- Guides one line of a manipulator: a spring-alloy tape of 4.76 × 0.13 mm, or a 2 mm wire rope.
- Runs on a ball bearing, 12 × 21 × 5 mm, centred in its width.
- Sheaves stand side by side on a common 12 mm axle, 11 mm apart, and turn independently.
- The nearest parallel bank of equal sheaves has its axle 63 mm away.
- A tape pulls with up to 390 N and may wrap half round, so the bearing carries up to 780 N.
- Slow, reversing motion by hand, in a gallery. The operator feels any friction or drag.
- 3,100 a year.

The tape wants a large sheave and the neighbouring bank limits it. On a floor of 46.8 mm diameter the tape's bending stress is 190,000 × 0.13 / 46.9 = 527 MPa, on top of 630 MPa from its pull. A smaller floor would raise it further. The rim is 57 mm, which leaves 6 mm to the next bank.

The groove is 5 mm wide, so a 4.76 mm tape lies flat with little room to wander. Its flanks are 5.1 mm high and also keep a 2 mm rope in.

Width is 10 mm on an 11 mm pitch, so neighbours never rub. The bearing is pressed in from one side and stops on a 1 mm lip, which centres it.

At this quantity the piece has to come off the lathe complete. Aluminium bar turns fast and keeps the inertia in the operator's hand low.

The model, in OpenSCAD:

```openscad
// Sheave.

$fn = 180;

TIGHT = 0.01;
ROPE_D = 3.2;
SHEAVE_R = 25;
SHEAVE_RIM = 28.5;
SHEAVE_W = 10;
TAPE_GROOVE = 5;
SHEAVE_BEARING = [12, 21, 5];
CHAMFER = 0.5;

// A ball bearing stops on a shoulder; a needle bearing is as wide as the sheave.
module sheave(bearing, rim = SHEAVE_RIM, groove = TAPE_GROOVE) {
    d = bearing[1];
    width = bearing[2];
    half = SHEAVE_W / 2;
    floor_r = SHEAVE_R - ROPE_D / 2;
    r = (d - TIGHT) / 2;
    shoulder = width < SHEAVE_W
        ? [[r, -width / 2], [r - 1, -width / 2], [r - 1, -half]]
        : [[r, -half]];

    rotate_extrude()
        polygon(concat(shoulder, [
            [rim - CHAMFER, -half],
            [rim, -half + CHAMFER],
            [rim, -groove / 2],
            [floor_r, -groove / 2],
            [floor_r, groove / 2],
            [rim, groove / 2],
            [rim, half - CHAMFER],
            [rim - CHAMFER, half],
            [r + CHAMFER, half],
            [r, half - CHAMFER]
        ]));
}

sheave(SHEAVE_BEARING);
```
